Design the part of a gripper finger that presses on test tubes and bottles. The datum is the finger's main pivot pin; x is negative toward the other finger, z runs to the tip.

- It is held between two side plates, 18.4 mm apart, by M3 screws from both sides at x 2, z 14 and z 24. The plates end at z 30.
- A link's round end, 6.5 mm in radius, turns about the pin between the plates.
- A soft pad, 26 x 32 x 5 mm, is glued on. Its gripping face must lie at x −9 and its centre at z 56.
- Grip: up to 160 N with the fingers closed and 340 N with them wide open, possibly all at the pad's far end.
- The tip should be slim, to get between vessels, and must not mark when wiped with cleaning fluids.
- 100 a year.

Slimness and stiffness pull against each other here, so the section changes along the finger. At the root it is 12 mm thick; from about z 40 onward it tapers from 5.9 to 5 mm, and the pad adds another 5 mm.

With 340 N at the very end, the moment where the pad starts is 340 x 32 = 10,900 N mm. A section 26 mm wide and 5.9 mm thick has a modulus of 151 mm³, so the stress is 72 N/mm². That is low for 6061-T6, which yields at about 240 N/mm² and is then anodised against cleaning fluids.

The gripping side is one flat plane at x −4, so the pad's face comes to −9. The tip is 26 mm wide, like the pad, but up to z 31 it is narrowed to 18.4 mm to fit between the plates, whose ends it clears by 1 mm. It begins at z 9, which leaves the link's end 2.5 mm of room. The M3 threads run right through, so screws from both sides share one hole. All of it mills from flat bar.

CAD program (FreeCAD, mm):

```python
"""Fingertip. The origin is on the main pivot pin; the brief's z is y here, and z runs across the finger's width."""

import math
import FreeCAD as App
import Part
from FreeCAD import Vector

LINK_W = 18
LINK_PLAY = 0.2
PAD_FACE = -9
PAD = (5, 26, 32)
TIP_END = 72
TIP_W = 26
TIP_SCREWS = [(2, 14), (2, 24)]


def outline(points, z=0):
    """A face through points (u, v); a third number rounds that corner."""
    edges, corners = [], []
    for k, point in enumerate(points):
        before, here, after = (Vector(*points[(k + i) % len(points)][:2], z) for i in (-1, 0, 1))
        size = point[2] if len(point) > 2 else 0
        back, on = (before - here).normalize(), (after - here).normalize()
        half = back.getAngle(on) / 2
        leg = size / math.tan(half)
        middle = here + (back + on).normalize() * (size / math.sin(half) - size)
        corners.append((here + back * leg, middle, here + on * leg, size))
    for a, b in zip(corners, corners[1:] + corners[:1]):
        if a[3]:
            edges.append(Part.Arc(a[0], a[1], a[2]).toShape())
        edges.append(Part.LineSegment(a[2], b[0]).toShape())
    return Part.Face(Part.Wire(edges))


def tap(places, d, depth):
    """Tapped holes at the major diameter."""
    return [Part.makeCylinder(d / 2, depth, place, Vector(0, 0, -1)) for place in places]


def block(xs, ys, zs):
    """A box between limits."""
    return Part.makeBox(xs[1] - xs[0], ys[1] - ys[0], abs(zs[1] - zs[0]), Vector(xs[0], ys[0], min(zs)))


SLOT_HALF = LINK_W / 2 + LINK_PLAY

face = PAD_FACE + PAD[0]
part = outline([(face, 9), (8, 9, 2), (8, 30, 2), (face + 6, 38, 8), (face + 5, TIP_END, 2), (face, TIP_END)], -TIP_W / 2).extrude(Vector(0, 0, TIP_W))
for side in (-1, 1):
    part = part.cut(block((-20, 20), (0, 31), (side * SLOT_HALF, side * TIP_W)))
for hole in tap([Vector(x, z, SLOT_HALF) for x, z in TIP_SCREWS], 3, 2 * SLOT_HALF):
    part = part.cut(hole)

result = part.removeSplitter()
Part.show(result)
```
